Design the black body of a 96-well microplate read from below; heights are from the bench.

A clear polystyrene film, 109 x 73 x 0.19 mm, lies centred underneath, top at 3.5 mm, and must seal every well. The 8 x 12 wells, centred at 9 mm pitch, need 350 µL and a 30 mm² window each. Light and stray drops must not reach neighbours.

The foot is 127.76 x 85.48 mm, corners R3.18; its flange is 2.41 ±0.38 high, except in the middle 30 mm of the long sides, and at least 1.27 wide. The body above is 122.5 to 124.5 x 80.5 to 82.3 mm, its top at 14.35 ±0.25.

Plates stack with at most 1 mm play, film untouched. Grippers press 26 N above the flange; spinning loads the foot with 700 N. Expect -20 to 60 °C, water, dilute ethanol, bleach, irradiation. 2,000,000 a year; two-half tools without slides.

The film is polystyrene, so I injection-mould the body in black polystyrene straight onto it, and the two fuse without glue.

Each well is its own tube, with a bore of 6.58 mm at the floor and 6.96 mm at the rim. That gives 34 mm², 392 µL and 1° of draft. Stray drops can fall between rims 0.8 mm apart. Webs, stopped 2 mm below the rims, tie the tubes together, and a 1.2 mm closing plate backs the film and blocks light.

The border is a downward-open channel with 1 mm walls, which avoids a thick lump. Twenty stays cross it to carry the grip and the spin. Forty ties, blended R0.55, hold the outer tubes to the inner wall.

The flange is hollow to 1.5 mm and fits over the plate below. Sloping stay ends leave 0.32 mm a side. A lip reaching 1 mm below the well floors guards the film. The spin strength needs a test.

CAD program (build123d, mm):

```python
"""Frame."""

from build123d import *

WALL, EDGE_R = 1.0, 0.3
DRAFT, RIB_DRAFT = 1.0, 0.5  # degrees
LENGTH, WIDTH, CORNER_R, FLANGE_H = 127.76, 85.48, 3.18, 2.5
TAB_L, TAB_H, TAB_R = 22.0, 6.0, 0.6
SKIRT_WALL, STACK_DEPTH = 1.2, 1.5  # the hollow that goes over the plate below
STACK_L, STACK_W, STACK_LEAD = 124.3, 82.1, 15  # between the ribs that centre it there
BODY_L, BODY_W, BODY_R, HEIGHT = 124.2, 82.0, 2.2, 14.4
BEVEL, BEVEL_R = 6.3, 1.0
DECK_Z, DECK_INSET = 13.9, 1.2
FIELD_L, FIELD_W, FIELD_R = 109.6, 73.6, 1.0
COLUMNS, ROWS, PITCH = 12, 8, 9.0
MOUTH_D, TUBE_D, TIE_T, TIE_R = 6.96, 8.2, 0.7, 0.55
WINDOW_D, WELL_DEPTH, WEB_DROP = 6.58, 10.9, 2.0  # 392 microlitres a well
WEB_T, PLATE_T, ROOT = 1.1, 1.2, 0.2  # webs, closing plate and the chamfer at their roots, sized for a spin
LIP_Z, LIP_FLARE, LIP_SLOPE = 2.5, 0.3, 15  # guard lip round the film
STAY_T, STAY_PITCH, SIDE_STAYS, END_STAYS = 1.0, 18.0, 7, 3
RISE_OUT, RISE_SLOPE, RISE_R = 2.8, 50, 1.5  # where the stays' feet rise to the lip
GATE_INSET, BOSS_D, DIMPLE_D, DIMPLE_DEPTH, DIMPLE_SLOPE = 1.7, 2.0, 1.6, 0.12, 30
MARK_DEPTH = 0.1
SIDE_MARK_D, SIDE_MARK_Y, SIDE_MARKS, CORNER_MARK_X = 2.5, 38.3, 5, 52.5
END_MARK_D, END_MARK_X = 3.0, 57.8
PANEL_L, PANEL_W = 28.0, 4.0
FIELD_MARK_D = 3.0  # on the closing plate, amid every four wells
SPAN_L, SPAN_W = (COLUMNS - 1) * PITCH, (ROWS - 1) * PITCH
FLOOR_Z = HEIGHT - WELL_DEPTH
PLATE_Z = FLOOR_Z + PLATE_T
CEILING_Z = DECK_Z - WALL
GATES = [(GATE_INSET - LENGTH / 2, side * (WIDTH / 2 - GATE_INSET)) for side in (-1, 1)]


def drafted(outline, start, end, angle=DRAFT, end_r=0):
    """The outline at height start, extruded to height end; it narrows by the angle, and end_r rounds its end."""
    with BuildPart(mode=Mode.PRIVATE) as prism:
        with BuildSketch(Plane.XY.offset(start)):
            add(outline)
        extrude(amount=end - start)
        draft(prism.faces().sort_by(Axis.Z)[1:-1], Plane.XY.offset(start), angle if end > start else -angle)
        if end_r:
            fillet(prism.edges().group_by(Axis.Z)[-1 if end > start else 0], end_r)
    return prism.part


def rectangle(length, width, radius=0, grow=0):
    with BuildSketch(mode=Mode.PRIVATE) as outline:
        Rectangle(length + 2 * grow, width + 2 * grow)
        if radius:
            fillet(outline.vertices(), radius + grow)
    return outline.sketch


def body_outline(inset=0):
    """The bevels at A1 and H1 mark the plate's left end and key a lid."""
    with BuildSketch(mode=Mode.PRIVATE) as outline:
        Rectangle(BODY_L, BODY_W)
        chamfer(outline.vertices().group_by(Axis.X)[0], BEVEL)
        if inset:
            offset(amount=-inset)
        fillet(outline.vertices().group_by(Axis.X)[-1], BODY_R - inset)
        fillet(outline.vertices().sort_by(Axis.X)[:4], BEVEL_R)
    return outline.sketch


def channel(outline, start, end):
    """A hollow from below, less the inner wall and the stays that cross it, with every root rounded."""
    with BuildPart(mode=Mode.PRIVATE) as hollow:
        add(drafted(outline, start, end))
        add(drafted(rectangle(FIELD_L, FIELD_W, FIELD_R, WALL), CEILING_Z, 0), mode=Mode.SUBTRACT)
        with GridLocations(STAY_PITCH, 0, SIDE_STAYS, 1):
            add(drafted(rectangle(STAY_T, WIDTH), CEILING_Z, 0, RIB_DRAFT), mode=Mode.SUBTRACT)
        with GridLocations(0, STAY_PITCH, 1, END_STAYS):
            add(drafted(rectangle(LENGTH, STAY_T), CEILING_Z, 0, RIB_DRAFT), mode=Mode.SUBTRACT)
        fillet(hollow.edges().filter_by_position(Axis.Z, start + EDGE_R, HEIGHT), EDGE_R)
    return hollow.part


def interspaces():
    """The pockets that leave the chimneys, the webs between them and their ties to the inner wall standing."""
    with BuildSketch(mode=Mode.PRIVATE) as spaces:
        Rectangle(FIELD_L, FIELD_W)
        with GridLocations(PITCH, PITCH, COLUMNS, ROWS):
            Circle(TUBE_D / 2, mode=Mode.SUBTRACT)
        with GridLocations(0, PITCH, 1, ROWS):
            Rectangle(SPAN_L, WEB_T, mode=Mode.SUBTRACT)
            Rectangle(FIELD_L, TIE_T, mode=Mode.SUBTRACT)
        with GridLocations(PITCH, 0, COLUMNS, 1):
            Rectangle(WEB_T, SPAN_W, mode=Mode.SUBTRACT)
            Rectangle(TIE_T, FIELD_W, mode=Mode.SUBTRACT)

        # The field's four corners, then the ends of the ties, which are pulled hardest in a spin
        fillet(spaces.vertices().sort_by(lambda v: abs(v.X) + abs(v.Y))[-4:], FIELD_R)
        fillet([v for v in spaces.vertices() if (abs(v.X) > SPAN_L / 2 + WEB_T) != (abs(v.Y) > SPAN_W / 2 + WEB_T)], TIE_R)
    with BuildPart(mode=Mode.PRIVATE) as pockets:
        add([drafted(space, HEIGHT, PLATE_Z) for space in spaces.faces()])
        chamfer(pockets.edges().group_by(Axis.Z)[0], ROOT)
    return pockets.part


tube = drafted(Circle(TUBE_D / 2), HEIGHT, HEIGHT - WEB_DROP, -DRAFT)
bore = Pos(Z=FLOOR_Z + WELL_DEPTH / 2) * Cone(WINDOW_D / 2, MOUTH_D / 2, WELL_DEPTH)
boss = drafted(Circle(BOSS_D / 2), 0, STACK_DEPTH + EDGE_R, -DRAFT)
dimple = drafted(Circle(DIMPLE_D / 2), 0, DIMPLE_DEPTH, DIMPLE_SLOPE)
with BuildPart() as frame:
    # Flange with its grip tabs; the last fillet runs on round the whole flange
    add(drafted(rectangle(LENGTH, WIDTH, CORNER_R), 0, FLANGE_H))
    add(drafted(rectangle(TAB_L, WIDTH), 0, TAB_H))
    fillet(frame.edges().filter_by(Axis.Y).group_by(Axis.Z)[-1], TAB_R)
    fillet([e for e in frame.edges().filter_by(Axis.Y) if abs(e.center().X) < TAB_L and e.center().Z < TAB_H / 2], TAB_R)
    fillet(frame.edges().filter_by(Axis.X).group_by(Axis.Z)[-1], EDGE_R)

    # Body, blended into flange and tabs, and the deck inside its raised edge
    add(drafted(body_outline(), FLANGE_H, HEIGHT, end_r=EDGE_R))
    fillet([e for e in frame.edges().filter_by(Axis.Y) if abs(e.center().X - BODY_L / 2) < 1e-3], EDGE_R)
    add(drafted(body_outline(DECK_INSET), HEIGHT, DECK_Z), mode=Mode.SUBTRACT)

    # Hollows under the deck, the tabs and the flange; the stays across them take a gripper's squeeze
    add(channel(body_outline(WALL), STACK_DEPTH, CEILING_Z), mode=Mode.SUBTRACT)
    add(channel(rectangle(TAB_L, WIDTH, grow=-SKIRT_WALL), 0, TAB_H - WALL), mode=Mode.SUBTRACT)
    add(channel(rectangle(LENGTH, WIDTH, CORNER_R, -SKIRT_WALL), 0, STACK_DEPTH), mode=Mode.SUBTRACT)

    # Room for the plate below: the stays stand on it, and their sloping ends centre it
    add(drafted(rectangle(STACK_L, STACK_W, BODY_R), STACK_DEPTH, 0, -STACK_LEAD), mode=Mode.SUBTRACT)

    # Gate bosses inside the flange's corners at the bevels; a dimple keeps each gate mark off the bench
    with Locations(GATES):
        add(boss)
        add(dimple, mode=Mode.SUBTRACT)

    # The inner wall ends in the guard lip; inside it the film lies on one flat face
    add(drafted(rectangle(FIELD_L, FIELD_W, grow=RISE_OUT), STACK_DEPTH, LIP_Z, RISE_SLOPE, RISE_R), mode=Mode.SUBTRACT)
    add(drafted(rectangle(FIELD_L, FIELD_W, FIELD_R, LIP_FLARE), LIP_Z, FLOOR_Z, LIP_SLOPE), mode=Mode.SUBTRACT)

    # Ejector marks and name panel
    with BuildSketch(Plane.XY.offset(DECK_Z)):
        with GridLocations(STAY_PITCH, 2 * SIDE_MARK_Y, SIDE_MARKS, 2):
            Circle(SIDE_MARK_D / 2)
        with GridLocations(2 * CORNER_MARK_X, 2 * SIDE_MARK_Y, 2, 2):
            Circle(SIDE_MARK_D / 2)
        with GridLocations(2 * END_MARK_X, 2 * STAY_PITCH, 2, 2):
            Circle(END_MARK_D / 2)
        with Locations((END_MARK_X, 0)):
            Rectangle(PANEL_W, PANEL_L)
    extrude(amount=-MARK_DEPTH, mode=Mode.SUBTRACT)

    # Chimney wells: the webs between them stop below the rims, the ties rise to the deck
    with BuildSketch(Plane.XY.offset(HEIGHT)):
        Rectangle(SPAN_L + TUBE_D / 2, SPAN_W + TUBE_D / 2)
    extrude(amount=-WEB_DROP, mode=Mode.SUBTRACT)
    with GridLocations(PITCH, PITCH, COLUMNS, ROWS):
        add(tube)
        add(bore, mode=Mode.SUBTRACT)
    add(interspaces(), mode=Mode.SUBTRACT)

    # Ejector marks between the wells
    with BuildSketch(Plane.XY.offset(PLATE_Z)):
        with GridLocations(PITCH, PITCH, COLUMNS - 1, ROWS - 1):
            Circle(FIELD_MARK_D / 2)
    extrude(amount=-MARK_DEPTH, mode=Mode.SUBTRACT)

result = frame.part
```
